A belt pulley on our table-top robot runs in a room that is open underneath. Please close it, so that fingers and dropped screws stay off the belt when the module is handled.

The housing's underside has a step for the guard: 2 mm deep, 60 mm wide (x) and 52 mm long (y), with walls only at the two y ends. From one corner of the step:
- the room's mouth runs from x 10 to 48 over the full length;
- M3 threads, 5.5 mm deep, lie at x 5 and 54, y 6 and 46.

The pulley's flange comes down to 8.5 mm above the housing's underside. That underside sits flat on the customer's table, so nothing may stand below it. The only load is a push by hand. It is a dry indoor machine, and we need 200 a year.

The table lies directly below the step, so the guard is a flat 2 mm sheet. It needs no bend and no machined pocket. I cut it by laser from 5052-H32 and anodise it black.

In a step only 2 mm deep it can miss the need for a flat underside: sheet and step may each be 0.1 mm off, and the guard then stands 0.2 mm below the housing. So I ask the housing's designer to deepen the step to 2.3 mm, held to ±0.1 mm. The thickest sheet then still stays about 0.1 mm clear of the table. A 1.5 mm sheet would clear the table without that, but the screws' heads are 1.9 mm high and would jam in the housing's threads before they held it.

The outline is 59.4 × 51.4 mm, which leaves 0.3 mm to the step on every side. Its top stays 6.2 mm below the pulley's flange.

Screw heads may not stand proud, so the four 3.4 mm holes are countersunk from below to 6.7 mm. The cone is about 1.7 mm deep and just fits the sheet. The holes nearest an edge are 4.7 mm from it, which leaves 1.3 mm of metal outside the countersink. That is enough for a guard that carries nothing but a hand's push.

CAD program (FreeCAD, mm):

```python
"""Bottom guard. Its underside, toward the table, is z = 0; the corner of the step that the brief measures from is at x = -9, y = -26."""

import FreeCAD as App
import Part
from FreeCAD import Vector

CLEARANCE = {3: 3.4, 4: 4.5, 5: 5.5}


def countersunk(m, depth, points):
    """For ISO 10642 heads."""
    seat_r = 2.24 * m / 2
    cutters = []
    for p in points:
        cutters.append(Part.makeCylinder(CLEARANCE[m] / 2, depth, p))
        cutters.append(Part.makeCone(seat_r, 0, seat_r, p))
    return cutters


def pair(half, middle=0):
    return (middle - half, middle + half)


def grid(xs, ys, z):
    return [Vector(x, y, z) for x in xs for y in ys]


B6001_WIDTH = 8
X_CAP_HALF = 51
POCKET_X = (1, 39)
POCKET_L = 52
X_BEARINGS = (POCKET_X[0] - B6001_WIDTH, POCKET_X[1])
BLOCK_SIDE = X_BEARINGS[0] - 2
GUARD_T, GUARD_GAP, GUARD_SCREWS = 2, 0.3, ((-4, 45), pair(20))

xs = (BLOCK_SIDE + GUARD_GAP, X_CAP_HALF - GUARD_GAP)
span = pair(POCKET_L / 2 - GUARD_GAP)

piece = Part.makeBox(xs[1] - xs[0], span[1] - span[0], GUARD_T, Vector(xs[0], span[0], 0))
for cutter in countersunk(3, GUARD_T, grid(*GUARD_SCREWS, 0)):
    piece = piece.cut(cutter)

result = piece.removeSplitter()
Part.show(result)
```
